On top of a lit display cabinet, behind its crown, lies a shallow well with low-voltage wiring. It needs a cover.

- The well's upper opening is 1,380 mm wide and 423 mm from front to back. A ledge 18 mm wide runs all round, 6 mm below the surrounding surface.
- The cover must lie level with that surface and lift off from above when a lamp needs changing.
- It carries the light switch: a threaded bush 12 mm across and 14 mm long, with an 18 mm flange and a nut. Its centre is 620 mm right of the middle and 70 mm behind the opening's front edge, where a hand can find it.
- Below the ledges there is 23 mm of depth.
- A 3 kg vase may stand on it.
- Keep the weight down; the cabinet is near its limit.

A flat sheet of 6 mm veneered plywood fills the ledge's depth and lies flush. At 1,379 x 422 mm it has 0.5 mm of room on every side, so it lifts out without sticking. Solid wood this deep could swell by 5 mm and jam.

Eight screws, four along the front ledge and four along the back, hold it down and can be undone from above. They sit in the middle of the 18 mm ledges, in 3.4 mm holes with 6 mm countersinks, so their heads lie flush.

The switch goes through a 13 mm hole, which leaves 1 mm of play and is covered by the flange. With 6 mm of panel, 8 mm of the bush remains below for the nut.

Between the ledges the sheet spans 387 mm. A strip that wide bends about 1 mm under the vase: 30 x 387³ / (48 x 6,000 x 6,966). A thicker sheet would only add weight.

The part in OpenSCAD (millimetres):

```openscad
// Dust lid; y = 0 lies 50 mm behind the opening's front edge, and z = 0 is the lid's upper face.

$fn = 96;

THIN = 6;
ROOM = 0.5;  // at each end of what drops into a finished opening
SMALL_CLEAR = 3.4;
SMALL_HEAD = 6;
DEPTH = 480;
BACK_SCREWS_X = [-600, -240, 240, 600];
HUTCH_W = 1380;
COLUMN = 50;
HUTCH_Y = 55;  // the display cabinet is set back this far on the cupboard below it, which is DEPTH deep
HUTCH_D = DEPTH - HUTCH_Y;
LEDGE = 18;
ANCHOR_W = 70;
LID_Y = [-COLUMN, HUTCH_D - ANCHOR_W + LEDGE];
LID_SCREWS = [for (y = [LID_Y[0] + LEDGE / 2, LID_Y[1] - LEDGE / 2], x = BACK_SCREWS_X) [x, y]];
FITTING_PLAY = 1;
SWITCH_D = 12;
SWITCH_AT = [620, 20];

eps = 0.01;

// through hole, down from z = 0
module hole(d) {
    translate([0, 0, -THIN - eps])
        cylinder(h = THIN + 2 * eps, d = d);
}

// through hole with a 90 degree countersink, down from z = 0
module csk_hole(d, head) {
    hole(d);
    translate([0, 0, -head / 2])
        cylinder(h = head / 2 + eps, r1 = 0, r2 = head / 2 + eps);
}

module lid() {
    difference() {
        translate([-HUTCH_W / 2 + ROOM, LID_Y[0] + ROOM, -THIN])
            cube([HUTCH_W - 2 * ROOM, LID_Y[1] - LID_Y[0] - 2 * ROOM, THIN]);
        for (p = LID_SCREWS)
            translate(p) csk_hole(SMALL_CLEAR, SMALL_HEAD);
        translate(SWITCH_AT) hole(SWITCH_D + FITTING_PLAY);
    }
}

lid();
```
